On a field robot, a cloth rain cover is stretched over the computers like a tent. This part holds up its peak and carries a radio aerial there.

- Foot: stands on a flat 3 mm deck, held by one M6 screw from below that reaches 17 mm into it.
- Head: 292 mm above the deck. The cloth's flat peak is 48 mm across.
- The aerial's coaxial socket screws into the head with an M16 x 1.5 thread, 12 mm long; its 20 mm collar rests on top.
- A 3 mm lead leaves the socket downward, and must get out to the side under the cloth without a sharp bend.
- Load: the aerial's 90 g, and a knock of 50 N sideways at the head.
- Damp air, outdoors.
- Quantity: 10 a year.

A round bar with a thread in each end answers all of this in one piece. I take 30 mm bar of 6061-T6: it backs the whole 20 mm collar, stays inside the 48 mm peak, and stands firmly on its foot. A 50 N knock at 292 mm is 14.6 N m; over the 14 mm from screw to foot's edge it pulls the M6 screw with about 1 kN, which its preload covers.

The bar is faced to length, with 1 mm chamfers so that no edge cuts the cloth. The foot is tapped M6, 20 mm deep.

The head is bored 14.5 mm to a depth of 58 and threaded for 16, so the socket seats on its collar before the thread ends. A 12 mm side hole, 45 mm below the top, lets the lead out through one wall, with room to curve.

The model, in CadQuery:

```python
"""Aerial post."""

import cadquery as cq

TAP_PITCH = {4: 0.7, 6: 1, 8: 1.25, 10: 1.5, 12: 1.75}
RAIL = 40
RAIL_Z = (965, 1105)
SHEET_T = 3
DECK_Z = RAIL_Z[1] + RAIL / 2 + SHEET_T
PEAK = (0, 90, 1420)
SOCKET_THREAD = 16
SOCKET_PITCH = 1.5
SOCKET_END = 12
POST_BORE_DEPTH, POST_WAY, POST_WAY_D = 58, 45, 12


def tapped(size, depth):
    """A blind thread, drilled three pitches deeper."""
    drill = round(size - TAP_PITCH[size], 1)
    drill_depth = depth + 3 * TAP_PITCH[size]
    return (
        cq.Workplane("XZ")
        .polyline([
            (0, 0),
            (size / 2, 0),
            (size / 2, depth),
            (drill / 2, depth),
            (drill / 2, drill_depth),
            (0, drill_depth + 0.3 * drill),
        ])
        .close()
        .revolve(360, (0, 0, 0), (0, 1, 0))
    )


length = PEAK[2] - DECK_Z
post = (
    cq.Workplane("XY")
    .circle(15)
    .extrude(length)
    .faces("<Z or >Z")
    .edges()
    .chamfer(1)
    .cut(tapped(6, 20))
    .faces(">Z")
    .workplane()
    .cboreHole(SOCKET_THREAD - SOCKET_PITCH, SOCKET_THREAD, SOCKET_END + 4, POST_BORE_DEPTH)
)
way = (
    cq.Workplane("YZ", origin=(0, 0, length - POST_WAY))
    .circle(POST_WAY_D / 2)
    .extrude(15)
)

result = post.cut(way)
```
